Two of this part, face to face, join a drone's leg to its skid. From the skid's axis, the 16 mm leg tube starts 6 mm up and runs square to the 10 mm skid tube, which passes through below it. The skid has a 2.9 mm hole at mid-length, square to both tubes, and the leg has one through both walls, 17 mm up and in the same direction. Neither tube may turn or slide. In the worst landing 27 N bears on one end of the skid, 140 mm from the leg, so the joint sees 3.8 N m. Grass, grit and knocks are normal, and it should be light. Plan for 8,000 a year.

Identical halves need only one mould, and 8,000 a year pays for it. Glass-filled nylon, PA6-GF30, stands the knocks. Each half parts on its split face, so both tube seats draw straight out of the tool.

The leg is held over 25 mm and the skid over 38 mm. At 3.8 N m the two ends of the skid's seat carry about 150 N each, with their pressures centred some 25 mm apart. The walls are about 2 mm.

The leg's seat is 0.06 mm under size and the halves stop 0.2 mm apart, so the bolts squeeze the tube. Two bolts sit in ears 12.5 mm either side of the leg's axis. Each ear stands out from the socket's wall, 9 mm wide and 4.7 mm thick: 400 N in a bolt, 3.5 mm out from its root, gives about 40 MPa there. A third bolt passes through the skid's own hole and locks it. A 2.8 mm peg enters the leg's hole and stops it turning.

CAD program (CadQuery, mm):

```python
"""Tee half."""

import math
import cadquery as cq

DRAFT = 1
CLEAR_M25 = 2.9
PEG_D, PEG_L = 2.8, 1.5  # moulded pegs that clock a clamp on its tube
SKID_D = 10
LEG_L = 185
LEG_REACH = 202
COLLAR_AT = 9
COLLAR_T = 2
TEE_EARS, TEE_EAR_W, TEE_EAR_H, TEE_BOSS_H, TEE_SPLIT = [(-12.5, 26), (12.5, 26)], 9, 4.8, 8.2, 0.1
TEE_PEG_AT = 17  # above the skid, a peg of each half stands in the leg's wall
TUBE_D = 16


def peg(d, z0, z1, at=(0, 0), draft=DRAFT):
    """A drafted boss or core pin, d across at z0 and narrower at z1."""
    length = abs(z1 - z0)
    cone = cq.Solid.makeCone(
        d / 2,
        d / 2 - length * math.tan(math.radians(draft)),
        length,
        cq.Vector(*at, z0),
        cq.Vector(0, 0, z1 - z0),
    )
    return cq.Workplane(obj=cone)


def tube_peg(at):
    """It reaches from a clamp's bore, about an axis on z = 0, through the tube's wall."""
    return cq.Workplane("XY", origin=(*at, TUBE_D / 2 - PEG_L)).circle(PEG_D / 2).extrude(PEG_L + 0.5)


def tee_bores(past=1):
    seat, grip = LEG_REACH - COLLAR_AT - COLLAR_T - LEG_L, TUBE_D / 2 - 0.03
    leg = (
        cq.Workplane("XY")
        .polyline([(0, seat), (grip, seat), (grip, 31 + past), (0, 31 + past)])
        .close()
        .revolve(360, (0, 0, 0), (0, 1, 0))
    )
    skid = cq.Workplane("YZ").circle(SKID_D / 2).extrude(19 + past, both=True)
    return leg.union(skid)


def make_tee_half():
    """About the skid's axis (x), y up the leg. The ears are drawn as one bar, which the leg's seat cuts in two: 400 N in a bolt gives 40 MPa at an ear's root."""
    ear_x, ear_y = TEE_EARS[1]
    leg = (
        cq.Workplane("XY")
        .polyline([(0, 0.5), (6.5, 0.5), (10.2, 6), (10.2, 28), (11, 28.5), (11, 31), (0, 31)])
        .close()
        .revolve(360, (0, 0, 0), (0, 1, 0))
    )
    skid = (
        cq.Workplane("XY")
        .polyline([(-19, 0), (19, 0), (19, 7.6), (16.5, 7.6), (16, 7), (-16, 7), (-16.5, 7.6), (-19, 7.6)])
        .close()
        .revolve(360, (0, 0, 0), (1, 0, 0))
    )
    upper = cq.Workplane("XY", origin=(0, 0, TEE_SPLIT)).rect(100, 100).extrude(20)
    ears = (
        cq.Workplane("XY", origin=(0, ear_y, TEE_SPLIT))
        .slot2D(2 * ear_x + TEE_EAR_W, TEE_EAR_W)
        .extrude(TEE_EAR_H - TEE_SPLIT, taper=DRAFT)
    )
    tee = leg.union(skid).intersect(upper).union(peg(7, 3, TEE_BOSS_H)).union(ears)
    for ear in TEE_EARS:
        tee = tee.cut(peg(6.6, 12, TEE_EAR_H, ear))
    tee = tee.cut(tee_bores()).union(tube_peg((0, TEE_PEG_AT)))
    holes = cq.Workplane("XY").pushPoints([(0, 0), *TEE_EARS]).circle(CLEAR_M25 / 2).extrude(20)
    return tee.cut(holes)


result = make_tee_half()
```
